A microscope's binocular turns on this spindle, which also holds a relay lens in the light beam. Along the beam from the inner end of a 30 mm bore in the cast aluminium head, the bore ends at 21 mm, under a 1 mm thrust washer 36 mm across; a wave washer, 0.9 mm high at its working load of 150 N, and a ring nut M28 x 0.75, 6 mm high, lie below zero; the lens, 25 mm across with a 7 mm edge, has its flat face at 10 mm and sends on a beam of at most 13 mm; and the binocular's 3 mm lid starts at 25 mm, with a 16 mm bore, a prism on its far face and four countersunk M2.5 holes on a 23.6 mm circle. A 25 N hand on an eyepiece puts 3.3 N m on the lid; 2,000 are needed a year.

Lens, bearing and lid must share one axis, or the image wanders as the binocular turns. One turned piece gives that. Brass cuts cleanly, and does not seize in an aluminium bore as aluminium would; it is chromed.

The journal is 29.96 mm across and 22.9 mm long: 21 for the bore, 1 for the thrust washer and 0.9 for the wave washer. A nut tightened against its shoulder thus sets the spring load without measuring.

The lens drops into a 25.06 mm bore from below, against a shoulder 1 mm wide. Beyond it the bore narrows in a cone to 13 mm. That leaves metal for four M2.5 threads, 6 mm deep. If the lid tips on the rim of the 36 mm flange, the two far screws, 26 mm away, hold 3,300 / (2 x 26) = 63 N each.

A pilot of 15.96 mm centres the lid. It is 2.9 mm high, and so stays 0.1 mm short of the prism.

CAD program (FreeCAD, mm):

```python
"""Relay mount. z runs along the beam; the inner end of the head's bore is at SPINDLE_Z = 136, not at zero."""

from math import cos, radians, sin

import FreeCAD as App
import Part
from FreeCAD import Vector

WAVE_H = 0.9
RELAY_Z = 146
HEAD_L = 157
ARM_Z = 164
LID_T = 3
SPINDLE_D = 30
SPINDLE_Z = 136
Z = Vector(0, 0, 1)
PITCH = {2.5: 0.45}


def polar(radius, angle, *rest):
    return (radius * cos(radians(angle)), radius * sin(radians(angle)), *rest)


def turned(profile):
    """A solid of revolution about Z from (radius, z) points."""
    points = [Vector(x, 0, z) for x, z in profile]
    face = Part.Face(Part.makePolygon(points + points[:1]))
    return face.revolve(Vector(0, 0, 0), Z, 360)


def stud(d, pitch, tip, shoulder):
    """Profile of an outside thread, from its chamfered tip to the relief at its shoulder."""
    way, root = (1 if shoulder > tip else -1), d / 2 - 0.7 * pitch
    relief = shoulder - way * 2 * pitch
    return [(root, tip), (d / 2, tip + way * 0.7 * pitch), (d / 2, relief), (root, relief), (root, shoulder)]


def tapped(at, m, depth):
    """Cutter for a tapped hole going down from a point, with its core drilled deeper."""
    pitch = PITCH[m]
    r, end = (m - pitch) / 2, depth + 3 * pitch
    section = [(0, 1), (m / 2, 1), (m / 2, -depth), (r, -depth), (r, -end), (0, -end - 0.6 * r)]
    return turned(section).translated(at)


SPINDLE_SCREWS = [polar(11.8, 45 + 90 * k) for k in range(4)]
NUT_Z, NUT_H = SPINDLE_Z - WAVE_H, 6

r, tail, lid = SPINDLE_D / 2 - 0.02, NUT_Z - NUT_H, ARM_Z - LID_T
top, c = ARM_Z - 0.1, 0.3

RELAY_HOLES = [tapped(Vector(x, y, lid), 2.5, 6) for x, y in SPINDLE_SCREWS]

body = turned([(12.53, tail), *stud(28, 0.75, tail, NUT_Z), (r, NUT_Z), (r, HEAD_L + 1), (18, HEAD_L + 1),
               (18, lid - c), (18 - c, lid), (7.98, lid), (7.98, top - c), (7.98 - c, top),
               (6.5, top), (6.5, RELAY_Z + 5), (11.5, RELAY_Z), (12.53, RELAY_Z)])

result = body.cut(RELAY_HOLES)
Part.show(result)
```
